Three of these wheels carry the load in the last stage of a 215 N m planetary gearbox; 6,000 are needed a year. Measure from the wheel's own axis.

- It meshes with a 27-tooth sun, module 0.9, 20°, unshifted, at a centre distance of 30.15 mm, and with a 108-tooth ring outside it, whose profile is shifted by -0.47 to suit.
- Tangential force at each mesh is 1,190 N rated, and three times that for one second, both ways.
- It turns at 162 rpm on a ground pin of 15.05 mm, on a cage of 2 mm needles.
- The carrier's cheeks stand 26.3 mm apart. A loose thrust washer, 26 outside, 15.2 bore and 0.8 thick, goes on each side, and the set slides in sideways.
- Each mesh should have about 0.08 mm of backlash; the mating wheels supply half.
- Grease for life.

The centre distance fixes the teeth: 2 x 30.15 / 0.9 - 27 = 40, unshifted. Contact with the sun reaches 474 x √(1,190 / (25 x 24.3) x 67/40) = 860 MPa, so I choose 16MnCr5, hobbed and case-hardened.

The needles run directly in the bore, which saves a race and leaves 7.3 mm of steel under the tooth roots. The bore is ground to 15.05 + 4 + 0.02 = 19.07 mm. As a raceway it needs a case 0.25 mm deep.

The face is 25 mm wide. A recess in each side, 26.4 across and 0.3 deep, centres the washer; grease keeps it there while the set slides in. With both washers the stack is 26.0 mm, which leaves 0.15 of play at each side. The teeth are thinned by 0.04 for this wheel's half of the backlash, and their ends are chamfered.

The part in CadQuery (millimetres):

```python
"""Output planet."""

import math
import cadquery as cq

PRESS = 0.05  # on a planet's pin
MODULE, PRESSURE_ANGLE, BACKLASH = 0.9, 20, 0.04  # each wheel is thinned by the backlash
OUT_PLANET_Z = 40
OUT_FACE = 25
PIN_D = 15
NEEDLE_D = 2
PLANET_BORE = PIN_D + PRESS + 2 * NEEDLE_D + 0.02  # the needles run on the pin's press size, with 0.02 of play
WASHER_SEAT_D, WASHER_SINK = 26.4, 0.3  # a recess in each face of a planet centres its washer, which grease keeps there
TOOTH_CHAMFER = 0.3


def tip_d(teeth):
    return MODULE * (teeth + 2)


def polar(radius, angle):
    return radius * math.cos(math.radians(angle)), radius * math.sin(math.radians(angle))


def half_tooth(teeth, thinner, radius):
    """Half the angle that an involute tooth takes up at that radius, in degrees."""
    pressure, pitch_r = math.radians(PRESSURE_ANGLE), MODULE * teeth / 2
    local = math.acos(min(1, pitch_r * math.cos(pressure) / radius))
    thickness = MODULE * math.pi / 2 - thinner
    return math.degrees(thickness / 2 / pitch_r + math.tan(pressure) - pressure - math.tan(local) + local)


def toothed(plane, teeth, thinner, low, high, foot):
    """Involute teeth from radius low to high, one of them on +x; foot is the height of the root fillet."""
    radii = [low + foot + (high - low - foot) * share for share in (0, 0.45, 1)]  # a flank is one arc
    (r0, h0), (r1, h1), (r2, h2) = [(r, half_tooth(teeth, thinner, r)) for r in radii]
    step = 360 / teeth
    root = min(h0 + math.degrees(0.8 * foot / low), 0.46 * step)
    outline = plane.moveTo(*polar(low, -root))
    for k in range(teeth):
        a = k * step
        outline = (
            outline
            .sagittaArc(polar(r0, a - h0), -0.2 * foot)
            .threePointArc(polar(r1, a - h1), polar(r2, a - h2))
            .threePointArc(polar(r2, a), polar(r2, a + h2))
            .threePointArc(polar(r1, a + h1), polar(r0, a + h0))
            .sagittaArc(polar(low, a + root), -0.2 * foot)
            .threePointArc(polar(low, a + step / 2), polar(low, a + step - root))
        )
    return outline.close()


def gear_outline(plane, teeth):
    """Hobbed teeth, drawn a little past the tips that the blank gives."""
    return toothed(plane, teeth, BACKLASH, MODULE * (teeth / 2 - 1.25), tip_d(teeth) / 2 + 0.05, 0.3 * MODULE)


def planet(teeth, face):
    seat = (
        cq.Workplane("XY")
        .circle(WASHER_SEAT_D / 2)
        .extrude(WASHER_SINK)
        .faces(">Z").edges().fillet(0.2)
    )
    blank = (
        cq.Workplane("XY")
        .circle(tip_d(teeth) / 2)
        .circle(PLANET_BORE / 2)
        .extrude(face)
        .edges(cq.selectors.RadiusNthSelector(-1)).chamfer(TOOTH_CHAMFER)
        .cut(seat)
        .cut(seat.mirror("XY").translate((0, 0, face)))
        .edges("%CIRCLE").filter(lambda e: abs(e.radius() - PLANET_BORE / 2) < 0.01).chamfer(TOOTH_CHAMFER)
    )
    teeth_bar = gear_outline(cq.Workplane("XY").workplane(offset=-1), teeth).extrude(face + 2)
    return blank.intersect(teeth_bar)


result = planet(OUT_PLANET_Z, OUT_FACE)
```
